Design the oval key that a pipette's user taps to fill and deliver, thousands of times a day. Heights count from the housing's face, at the key's centre.

- Opening: an ellipse 21.2 x 9.0 mm at 0.5 mm below the face, about 21.4 mm long where the housing's inner land lies, at -3.1.
- Below it is a rubber mat with its surface at -6.7. A rim on the mat leaves 25 x 11.3 mm clear, centred 0.8 mm above the key's centre.
- A rubber boot rises from the mat, 7.8 mm across at its foot, to -3.3. Its neck has a 1.5 mm hole, 0.8 mm deep, and should hold and lift the key.
- Inside the boot is a switch, its button at -5.0, with 0.25 mm of travel. Allow 0.3 mm of play above it.
- The key stands about 1 mm proud, must not fall out, and must not jam when tapped at one end.
- Tapped with about 3 N; wiped with ethanol; 10,000 a year.

A tap anywhere on the oval has to reach one small switch. I mould the key in PC-ABS, 20.8 x 8.6 mm, so it has 0.2 mm of gap all round, and let it stand 1.2 mm proud with a 0.8 mm edge radius.

Two ears make it 23.2 mm long behind the land, so it goes in from inside and can't come out. The gate is on an ear, out of sight. A 1.6 mm stem passes through the boot's neck and ends 0.3 mm above the button. Above the neck the stem is 2.6 mm thick, and this step presses the boot down by 0.2 mm, which holds the ears against the land.

The skirt ends at -5.85. After the full 0.55 mm it is still 0.3 mm off the mat, so on a straight press the switch stops the key and clicks. If the key rolls, one end of the skirt lands on the mat and limits the tilt; whether a tap at the very end still clicks is to be tested. The middle of the skirt is cut away over 9.4 mm to clear the boot.

The model, in CadQuery:

```python
"""Pipetting key. The boot holds its ears against the shell and the switch stops it; if it rolls, one end of its skirt lands on the mat."""

import math
import cadquery as cq

KEY_PROUD = 1.2
OVAL = (10.4, 4.3)
CLICK = 0.25
KEY_PLAY = 0.3
PIPETTE_TRAVEL = KEY_PLAY + CLICK
KEY_SPARE = 0.3  # between the pipetting key's skirt and the mat when the switch bottoms
BOARD_TOP = -7.5
MAT_T = 0.8
LAND_Z = -3.1
BOOT_H, BOOT_PRELOAD, KEY_STEM = 4.2, 0.2, 1.6  # the boot over the switch grips the key's stem and lifts the key
SWITCH_H = 2.5


def oval(start, end, long, short):
    """An elliptic block, drafted toward its end."""
    less = 0.012 * abs(end - start)
    return (
        cq.Workplane("XY", origin=(0, 0, start))
        .ellipse(long, short)
        .workplane(offset=end - start)
        .ellipse(long - less, short - less)
        .loft(ruled=True)
    )


foot, seat = BOARD_TOP + MAT_T + PIPETTE_TRAVEL + KEY_SPARE, BOARD_TOP + BOOT_H - BOOT_PRELOAD
draft = math.tan(math.radians(1))

ears = (
    cq.Workplane("XY", origin=(0, 0, LAND_Z - 1.2))
    .rect(2 * OVAL[0] + 2.4, 5.4)
    .extrude(1.2)
    .edges("|Z")
    .fillet(2)
)

notch = (
    cq.Workplane("XY", origin=(0, 0, LAND_Z - 0.3))
    .rect(9.4, 12)
    .workplane(offset=-4)
    .rect(9.4 + 8 * draft, 12 + 8 * draft)
    .loft(ruled=True)
)

stem_end = BOARD_TOP + SWITCH_H + KEY_PLAY
stem = (
    cq.Workplane("XZ")
    .polyline(
        [
            (0, stem_end),
            (KEY_STEM / 2, stem_end),
            (KEY_STEM / 2 + (seat - stem_end) * draft, seat),
            ((KEY_STEM + 1) / 2, seat),
            ((KEY_STEM + 1) / 2 + (-0.3 - seat) * draft, -0.3),
            (0, -0.3),
        ]
    )
    .close()
    .revolve(360, (0, 0, 0), (0, 1, 0))
)

key = (
    oval(LAND_Z, KEY_PROUD, *OVAL)
    .edges(">Z")
    .fillet(0.8)
    .union(oval(LAND_Z, foot, *OVAL))
    .union(ears)
    .cut(oval(foot, -0.3, OVAL[0] - 1.4, OVAL[1] - 1.3))
    .cut(notch)
    .union(stem)
)

result = key
```
